We need the insulation between coil wire and slot iron in a 480 V motor: nine slots each, 90,000 pieces a year.

The slot lies between two teeth 40° apart. Each tooth has parallel sides 4.1 mm apart. Along a tooth's centre line the slot reaches from 12.25 to 19.3 mm from the shaft axis, with R0.5 corners. Its floor is two flats, each square to its own tooth's centre line, which meet midway between the teeth, about 20.5 mm from the axis. Its mouth, 1.6 mm wide, lies at radius 12 between the tooth tips. The stack is 44 mm long. A 2.5 mm plastic insulator covers each end and leaves the slot open at the sides and floor.

The liner goes in endwise before winding. The winding needle then works through the mouth, so keep that open, and leave the copper as much room as you can. Test voltage is 1,960 V, temperature class F (155 °C), and resin is cast in afterwards.

Copper room asks for a thin film and the test voltage for a sound one. At 0.3 mm, a film that stands only 10 kV/mm still holds 3 kV against 1.96 kV. PPSU keeps its strength at 155 °C, where PET film is past its usual limit of about 130 °C.

The liner follows the whole slot from one lip of the mouth to the other, including the undersides of the tooth tips, so the wound coil stays off their iron. The mouth itself stays open.

Its length is 44 + 2 × 2.5 = 49 mm. It ends flush with the outer faces of both insulators, so the joint between insulator and stack lies behind unbroken film.

The section is constant, so the film is formed as a long channel and cut to length. That suits 90,000 pieces and needs no mould.

CAD program (build123d, mm):

```python
"""Slot liner."""

from math import cos, radians, sin
from build123d import *

SHEET, LAYERS = 0.5, 88  # one stack, 44 mm long
STACK = SHEET * LAYERS
STATOR_BORE = 23
TEETH = 9
HALF_PITCH = 180 / TEETH
TOOTH_W, TOOTH_NECK, SLOT_FLOOR, SLOT_R = 4.1, 12.25, 19.3, 0.5
SLOT_MOUTH, TIP_R = 1.6, 12
CAP_T = 2.5
LINER_T, LINER_L = 0.3, STACK + 2 * CAP_T


def turn(point, angle):
    x, y = point[:2]
    return (x * cos(radians(angle)) - y * sin(radians(angle)), x * sin(radians(angle)) + y * cos(radians(angle)), *point[2:])


def outline_of(points, plane=Plane.XY):
    """A polygon whose corners are (x, y) or (x, y, radius)."""
    with BuildSketch(plane) as sketch:
        Polygon(*[p[:2] for p in points], align=None)
        for radius in {p[2] for p in points if len(p) > 2}:
            corners = [Vector(p[:2]) for p in points if p[2:] == (radius,)]
            fillet([v for v in sketch.vertices() if any((Vector(v) - c).length < 1e-4 for c in corners)], radius)
    return sketch.sketch


def slot_points():
    """A slot that points along x, with its mouth running on into the bore."""
    side = [(STATOR_BORE / 2 - 1, -SLOT_MOUTH / 2), (TIP_R, -SLOT_MOUTH / 2), *[turn((x, TOOTH_W / 2, SLOT_R), -HALF_PITCH) for x in (TOOTH_NECK, SLOT_FLOOR)]]
    return [*side, (SLOT_FLOOR / cos(radians(HALF_PITCH)), 0, SLOT_R), *[(p[0], -p[1], *p[2:]) for p in side[::-1]]]


def liner_section():
    """Film that lines the slot from one lip of its mouth to the other."""
    with BuildSketch() as sketch:
        add(outline_of(slot_points()[1:-1]))
        offset(amount=-LINER_T, kind=Kind.INTERSECTION, mode=Mode.SUBTRACT)
        Rectangle(2 * (TIP_R + 1), SLOT_MOUTH + 0.1, mode=Mode.SUBTRACT)
    return sketch.sketch


with BuildPart() as liner:
    extrude(liner_section(), amount=LINER_L)

result = liner.part
```
